Background: in a motor's holding brake, this piece ties the friction disc to the shaft. We need 40,000 a year.

Heights are from the disc's face on the rotor side, positive away from the rotor.
- Shaft seat 18.015 mm in diameter, with a 4 x 4 x 10 key whose top is 10.5 mm from the axis. Toward the rotor the seat ends at -6.9, in a shoulder 21.4 mm in diameter that stops the hub.
- Friction disc from 0 to 5, with a 26.1 mm square hole of 3.05 mm corner radius, chamfered by 0.4. It must slide along by 0.12 mm.
- A steel plate with a 19 mm bore begins at 5; the hub must not touch it.
- A fixed circuit board lies at -10.9.
- The brake is pushed over the hub at assembly, through a plate bored 38 mm.
- Torque: 4.7 N m, in both directions, without creeping on the shaft.

A 26 mm square with 3 mm corners drives the disc and measures 34.3 mm over its corners, so the 38 mm plate passes over it. The section is constant, which makes it a pressing: sintered steel, with only the bore ground for a 0.015 mm press fit. The press carries the torque and the key backs it up.

The disc needs only a few millimetres of square, but the fit and the 10 mm key need length. The hub is therefore 11.5 mm long and grows toward the rotor, from -6.9 to 4.6, where it stops 0.4 mm short of the steel plate.

The keyway lies in a corner of the square. Behind a flat only 2 mm of wall would remain; in the corner it is about 4 mm at the least, as much as between bore and flats. Both ends have 0.6 mm lead-ins for the disc, set back slightly to give the punches a flat edge.

The part in OpenSCAD (millimetres):

```openscad
/*
Brake hub. The keyway lies in a corner of the square.

z runs away from the rotor, from the hub's end on the rotor side: z = 0 here is -6.9 in the brief.
*/

$fn = 96;

LEAD_IN = 0.5;
HUB_KEY = [4, 4, 10];
HUB_KEY_DEPTH = 2.5;
KEY_PLAY = 0.12;
KEYWAY_R = 1;
HUB_BORE = 18;
HUB_AF = 26;
HUB_CORNER_R = 3;
HUB_L = 11.5;
HUB_EDGE = 0.6;

eps = 0.01;

// A bore whose lead-ins end in a flat, so that the punches have no feather edge.
module sintered_bore(d, length) {
    r = d / 2;
    mouth = [[0, -eps], [r + 0.7 + eps, -eps], [r + 0.2, LEAD_IN], [r, LEAD_IN]];
    rotate_extrude()
        polygon(concat(mouth, [for (i = [len(mouth) - 1 : -1 : 0]) [mouth[i][0], length - mouth[i][1]]]));
}

// Toward -x, with round corners.
module sintered_keyway(bore) {
    length = bore / 2 + HUB_KEY[1] - HUB_KEY_DEPTH + KEYWAY_R / 2;
    width = HUB_KEY[0] + KEY_PLAY;
    translate([-length / 2, 0])
        offset(r = KEYWAY_R)
            square([length - 2 * KEYWAY_R, width - 2 * KEYWAY_R], center = true);
}

// The square with round corners, from z to the same distance below the top.
module hub_square(over = 0, z = 0) {
    c = HUB_AF / 2 - HUB_CORNER_R;
    hull()
        for (x = [-c, c], y = [-c, c])
            translate([x, y, z])
                cylinder(r = HUB_CORNER_R + over, h = HUB_L - 2 * z);
}

difference() {
    rotate([0, 0, 45]) {
        // lead-ins for the disc, which end in a flat for the punches
        hull() {
            hub_square(-0.15 - HUB_EDGE);
            hub_square(-0.15, HUB_EDGE);
        }
        hub_square(z = HUB_EDGE);
    }
    translate([0, 0, -eps])
        linear_extrude(HUB_L + 2 * eps)
            sintered_keyway(HUB_BORE);
    sintered_bore(HUB_BORE, HUB_L);
}
```
